This piece carries a small switch box, under 1 kg, above the shaft of an air drive, and 3,000 are needed a year. With the shaft's axis on the drive's top face as datum, the box's underside lies 30 mm up and has four M6 threads on a 50 mm circle, and a 10 mm shaft comes down through the middle. Two upright plates stand on the drive with their outer faces 26 mm either side of the axis, each with two M5 threads 34 mm apart and 17.5 mm up; their bases are 2 mm thick, and bolt heads with 10 mm washers stand 40 mm from the axis. The surroundings are indoor plant air, damp at times.

A channel bent from one strip of 2 mm DC01 does the whole job, with its top under the box and its legs outside the two uprights. It is laser cut, bent twice and powder coated.

The top is 50 mm wide with its upper face at 30 mm. A 20 mm hole clears the shaft by 5 mm all round, and four 6.6 mm holes take the box bolts.

The legs fit the uprights at 26 mm and end 3 mm above the drive, 1 mm clear of the bases. Their outer faces at 28 mm stay 7 mm from the bolts' washers. Each leg has two upright slots 5.5 mm wide, so the bridge can also be clamped up to 8.5 mm higher. The slots end well below the bends and keep their shape.

The part in build123d (millimetres):

```python
"""Bracket bridge."""

from math import cos, radians, sin
from build123d import *

CLEAR = {3: 3.6, 5: 5.5, 6: 6.6, 8: 9}
F05 = 50
SHEET, BEND_R, BRACKET_W, BRACKET_H, BRIDGE_Y, LEG_END = 2, 1, 50, 30, 28, 3
CLAMP_X = 17
CLAMP_Z = 17.5
SLOT_L = 8.5
SHAFT_HOLE = 20
CUT = Mode.SUBTRACT


def polar(r, angle):
    return r * cos(radians(angle)), r * sin(radians(angle))


def bolt_circle(d):
    return [polar(d / 2, 45 + 90 * k) for k in range(4)]


def contour(points):
    """A face through points; a third number is the radius of the arc that ends there, clockwise if positive."""
    with BuildSketch(mode=Mode.PRIVATE) as face:
        with BuildLine():
            for a, b in zip(points, points[1:] + points[:1]):
                RadiusArc(a[:2], b[:2], b[2]) if len(b) > 2 else Line(a[:2], b)
        make_face()
    return face.face() if face.face().normal_at().Z > 0 else -face.face()


def channel(width, y, z, leg_end, t, r):
    """Sheet bent down on both sides; y and z are its inner faces."""
    half = contour([(0, z), (y - r, z), (y, z - r, r), (y, leg_end), (y + t, leg_end), (y + t, z - r), (y - r, z + t, -r - t), (0, z + t)])
    mirror(extrude(Plane.YZ * half, width / 2, both=True), Plane.XZ)


with BuildPart() as p:
    channel(BRACKET_W, BRIDGE_Y - SHEET, BRACKET_H - SHEET, LEG_END, SHEET, BEND_R)
    fillet(p.edges().filter_by(Axis.Y).group_by(Axis.Z)[0], 2)
    Hole(SHAFT_HOLE / 2)
    with Locations(*bolt_circle(F05)):
        Hole(CLEAR[6] / 2)
    with BuildSketch(Plane.XZ):
        with Locations(*[(x, CLAMP_Z - SLOT_L / 2) for x in (-CLAMP_X, CLAMP_X)]):
            SlotCenterToCenter(SLOT_L, CLEAR[5], rotation=90)
    extrude(amount=BRIDGE_Y, both=True, mode=CUT)

result = p.part
```
